The carrier is the fixed core of a drone's motor. It hangs under the pod and holds stator and bearings on one axis.

Datum: the pod's underside on the motor axis, z up.
- Pod: a 28 mm register, 2 mm deep, and four M4 screws on a 36 mm circle, from above.
- Stator: 46 mm bore, 20 mm high, top at z -5, to be bonded.
- Bearings: two 6901 (12 × 24 × 6 mm), lower faces at z -6.5 and -25.5, with a spacer between. They go in from below as one unit with the shaft. A 24 mm bore circlip follows.
- Rotor floor below: z -29.5.

The propeller pushes up with 162 N at most. At rest the rotor, 0.47 kg, hangs. Peak torque is 7 N m. The stator runs hot, so air must pass through. The air gap is 0.4 mm, so concentricity matters. Open to rain; 400 a year.

With a 0.4 mm air gap, the stator seat and both bearing seats must share one axis. I turn the part from 6061 and cut those seats in a single chucking. Aluminium also carries the stator's heat away.

Lift pushes the bearings up against a lip with a 21 mm bore. 162 N over its 106 mm² is 1.5 MPa. At rest the circlip in a 25.2 mm groove holds them. Lift also presses the flange against the pod, so the M4 screws mainly take torque: 7 N m / (4 × 18 mm) = 97 N each.

A 27.96 mm spigot, 1.5 mm high, centres the carrier in the pod. The 49 mm flange gives the stator its shoulder, and the seat below it is 0.06 mm under the stator's bore for the adhesive.

Eight 7 mm air ways run lengthwise between the bearing seat and the stator, two between each pair of screws. Slots 3.5 mm deep in the flange's top let the air out sideways under the pod.

The model, in CadQuery:

```python
"""Stator carrier. The propeller's lift pushes the bearings up against the lip. They go in from below, with retaining compound, and a circlip carries the rotor at rest.
The origin lies on the motor's axis, 19 mm above the pod's underside, so every z here is 19 lower than in the brief."""

import math
import cadquery as cq

PITCH = {2.5: 0.45, 3: 0.5, 4: 0.7, 5: 0.8}
CORE = {2.5: 2.05, 3: 2.5, 4: 3.3, 5: 4.2}
TAP_DEPTH = {"bracket": 9, "frame": 9.5, "pod": 7.5, "lid": 4.8, "motor": 9.5, "shaft": 10}
LEAD_IN = 0.3
POD_BOTTOM = -19
MOTOR_SCREW_R = 18
REGISTER_D = 28
SPIGOT_D, SPIGOT_H = REGISTER_D - 0.04, 1.5
BEARING_OD = 24
BEARING_W = 6
BEARING_SEAT = BEARING_OD - 0.01
UPPER_BEARING_Z, LOWER_BEARING_Z = -25.5, -44.5
CARRIER_D, CARRIER_FLANGE, CARRIER_END, CARRIER_LIP = 46, 49, -47.5, 21
CARRIER_VENT, VENT_SPREAD, VENT_OUTLET = 7, 15, 3.5  # two air ways between each pair of screws
STATOR_TOP = -24
BORE_GROOVE = 25.2
BORE_SLOT = 1.3
BOND = 0.06


def sin(degrees):
    return math.sin(math.radians(degrees))


def cos(degrees):
    return math.cos(math.radians(degrees))


def polar(radius, angles):
    return [(radius * cos(a), radius * sin(a)) for a in angles]


def tapped(d, depth):
    """A blind tapped hole that runs down from the origin, with the drill's run-out."""
    core = cq.Workplane("XY").circle(CORE[d] / 2).extrude(-(depth + 2 * PITCH[d]))
    return cq.Workplane("XY").circle(d / 2).extrude(-depth).union(core)


def turned(profile):
    """A half section (diameter, z), ready to revolve about z."""
    return cq.Workplane("XZ").polyline([(d / 2, z) for d, z in profile]).close()


MOTOR_SCREWS = polar(MOTOR_SCREW_R, range(45, 360, 90))
VENT_ANGLES = [quarter + side * VENT_SPREAD for quarter in range(0, 360, 90) for side in (-1, 1)]
CARRIER_VENTS = polar(MOTOR_SCREW_R, VENT_ANGLES)
SPIGOT_TOP = POD_BOTTOM + SPIGOT_H
CARRIER_OUTSIDE = [(SPIGOT_D - 0.8, SPIGOT_TOP), (SPIGOT_D, SPIGOT_TOP - 0.4), (SPIGOT_D, POD_BOTTOM), (CARRIER_FLANGE - 0.4, POD_BOTTOM), (CARRIER_FLANGE, POD_BOTTOM - 0.2), (CARRIER_FLANGE, STATOR_TOP),
                   (CARRIER_D - BOND, STATOR_TOP), (CARRIER_D - BOND, CARRIER_END + 0.6), (CARRIER_D - BOND - 1.2, CARRIER_END)]
CLIP_Z = UPPER_BEARING_Z + BEARING_W
CARRIER_INSIDE = [(CARRIER_LIP, SPIGOT_TOP), (CARRIER_LIP, CLIP_Z), (BEARING_SEAT, CLIP_Z), (BEARING_SEAT, CARRIER_END + LEAD_IN), (BEARING_SEAT + 2 * LEAD_IN, CARRIER_END)]

carrier = turned(CARRIER_OUTSIDE + CARRIER_INSIDE[::-1]).revolve(360, (0, 0, 0), (0, 1, 0))
carrier = carrier.cut(cq.Workplane("XY", origin=(0, 0, LOWER_BEARING_Z)).circle(BORE_GROOVE / 2).extrude(-BORE_SLOT))

screw_hole = tapped(4, TAP_DEPTH["motor"])
for x, y in MOTOR_SCREWS:
    carrier = carrier.cut(screw_hole.translate((x, y, POD_BOTTOM)))

vents = (
    cq.Workplane("XY", origin=(0, 0, SPIGOT_TOP))
    .pushPoints(CARRIER_VENTS)
    .circle(CARRIER_VENT / 2)
    .extrude(CARRIER_END - SPIGOT_TOP - 1)
)
carrier = carrier.cut(vents)

outlet = (
    cq.Workplane("XY", origin=(MOTOR_SCREW_R, 0, POD_BOTTOM - VENT_OUTLET))
    .box(10, CARRIER_VENT, VENT_OUTLET, centered=(False, True, False))
)
for angle in VENT_ANGLES:
    carrier = carrier.cut(outlet.rotate((0, 0, 0), (0, 0, 1), angle))

result = carrier
```
